Two of these guide each rotor shaft of a toy quadcopter, so 800,000 are needed a year. The shaft is hardened steel, ground to 1.47 mm, and turns at up to 8,200 rpm. The bush is pressed into the end of a moulded plastic post 6 mm in outside diameter, which needs at least 0.8 mm of wall and will be bored to suit.

The gear's side force loads the upper bush with 0.9 N. At the lower one a retaining clip, 3 mm across, runs against the end face with 0.5 N. A crash can put 57 N on the upper one for a moment. Nobody will oil it after it leaves the factory.

With no service, the bearing must bring its own oil, so I choose sintered bronze filled with oil. Pressing and sizing also gives an accurate bore cheaply at 800,000 a year.

The bore is 1.5 mm, for 0.03 mm of play on the shaft. A length of 2 mm gives a pressure of 0.9/(1.47 x 2) = 0.31 MPa. The surface runs at 0.63 m/s, so the product is 0.19 MPa m/s, far below the 1.8 or so that such bronze allows. The crash makes 57/2.94 = 19 MPa, which the bronze bears for a moment.

An outside diameter of 4 mm leaves 1 mm of plastic round it in the post. It also makes the end face wider than the 3 mm clip, which therefore runs wholly on bronze. The ring is plain and the same at both ends, so it can't be fitted the wrong way round.

CAD program (FreeCAD, mm):

```python
"""Bush."""

import FreeCAD as App
import Part
from FreeCAD import Vector

BUSH_D, BUSH_BORE, BUSH_L = 4, 1.5, 2

bush = Part.makeCylinder(BUSH_D / 2, BUSH_L)
bush = bush.cut(Part.makeCylinder(BUSH_BORE / 2, BUSH_L))

result = bush
Part.show(result)
```
